You have the middle gear wheel of a robot joint's three-stage reducer. It is driven by a pinion of module 1.5 with 17 teeth, 20° pressure angle, 81.75 mm away; the stage must reduce by about 5.4.

Measure z from the gearbox wall. The pinion's teeth run from z 2 to 20. The wheel's shaft is 26.05 mm across from z 0 to 19 and ends there at a 34 mm shoulder. Its key is 8 mm wide and 14 long, centred at z 9.5, and stands 3 mm proud. Another wheel turns beyond z 22.

Torque is 107 N m rated and 181 at peak, both ways, at up to 88 rpm. The mesh may have only 0.03 mm of backlash. It runs in oil. We can cut teeth but not grind them; that is sent out. 3,000 a year.

At 81.75 mm and module 1.5 the two gears share 109 teeth, so the wheel has 92 and the ratio is 5.41.

Peak tooth force is 181 / 0.069 = 2.6 kN. On a 16 mm face that bends the wheel's teeth with about 2,600 / (16 x 1.5 x 0.44) = 250 N/mm². Case-hardened 16MnCr5 bears that both ways and resists wear. The teeth are hobbed, hardened, and sent out for grinding, because hardening distorts them by more than 0.03 mm of backlash allows.

The bore is 26 mm. With 0.05 mm of interference over 18 mm it grips with roughly 160 N/mm², good for about 370 N m at a friction of 0.12. The key is there as a safeguard.

The teeth stand 3 mm off the wall; a 42 mm collar carries the hub on to 1 mm. Six 25 mm holes take out about 0.37 kg and leave 11.6 mm of rim under the teeth. The keyway lies between two of them.

CAD program (CadQuery, mm):

```python
"""Second wheel."""

import math
import cadquery as cq


def polar(radius, angle):
    return radius * math.cos(math.radians(angle)), radius * math.sin(math.radians(angle))


FINE_EDGE = 0.3
BACKLASH = 0.03
STAGE_2 = (1.5, 17, 92)
SECOND_KEY = (26, 8, 7, 4, 14, 9.5)


def flank(module, teeth, thinner, addendum, dedendum=1.25, count=3):
    """(radius, half the tooth's angle) up an involute flank of 20 degrees."""
    pitch, alpha = module * teeth / 2, math.radians(20)
    base, root, top = pitch * math.cos(alpha), pitch - dedendum * module, pitch + addendum * module
    half = (math.pi / 2 - thinner / module) / teeth + math.tan(alpha) - alpha
    side = []
    for k in range(count):
        r = root + (top - root) * k / (count - 1)
        a = math.acos(base / r)
        side.append((r, math.degrees(half - math.tan(a) + a)))
    return side


def tooth_gaps(module, teeth, start, end):
    side = flank(module, teeth, BACKLASH / 2, 1.05)
    root, root_angle = side[0]
    gaps = (
        cq.Workplane("XY", origin=(0, 0, start))
        .circle(side[-1][0] + module)
        .moveTo(*polar(root, root_angle - 360 / teeth))
    )
    for turn in (360 * k / teeth for k in range(teeth)):
        rising = [polar(r, turn - a) for r, a in side]
        falling = [polar(r, turn + a) for r, a in side]
        gaps = (
            gaps.lineTo(*rising[0])
            .threePointArc(rising[1], rising[2])
            .lineTo(*falling[2])
            .threePointArc(falling[1], falling[0])
        )
    return gaps.close().extrude(end - start)


module, teeth = STAGE_2[0], STAGE_2[2]
key = SECOND_KEY
lightening = (86, 25)
bottom, shoulder, top = 1, 3, 19
hub_radius, bore_radius = 42 / 2, 26 / 2
tip_radius = module * (teeth + 2) / 2
keyway_top = key[0] / 2 - key[3] + key[2] + 0.2

wheel = (
    cq.Workplane("XZ")
    .polyline([
        (bore_radius + FINE_EDGE, bottom),
        (hub_radius - FINE_EDGE, bottom),
        (hub_radius, bottom + FINE_EDGE),
        (hub_radius, shoulder),
        (tip_radius - FINE_EDGE, shoulder),
        (tip_radius, shoulder + FINE_EDGE),
        (tip_radius, top - FINE_EDGE),
        (tip_radius - FINE_EDGE, top),
        (bore_radius + FINE_EDGE, top),
        (bore_radius, top - FINE_EDGE),
        (bore_radius, bottom + FINE_EDGE),
    ])
    .close()
    .revolve(360, (0, 0, 0), (0, 1, 0))
)

keyway = cq.Workplane("XY").box(keyway_top, key[1], top + 1, centered=(False, True, False))
wheel = wheel.cut(keyway)

lightening_holes = (
    cq.Workplane("XY")
    .polarArray(lightening[0] / 2, 30, 360, 6)
    .circle(lightening[1] / 2)
    .extrude(top + 1)
)
wheel = wheel.cut(lightening_holes)

result = wheel.cut(tooth_gaps(module, teeth, shoulder, top), clean=False)
```
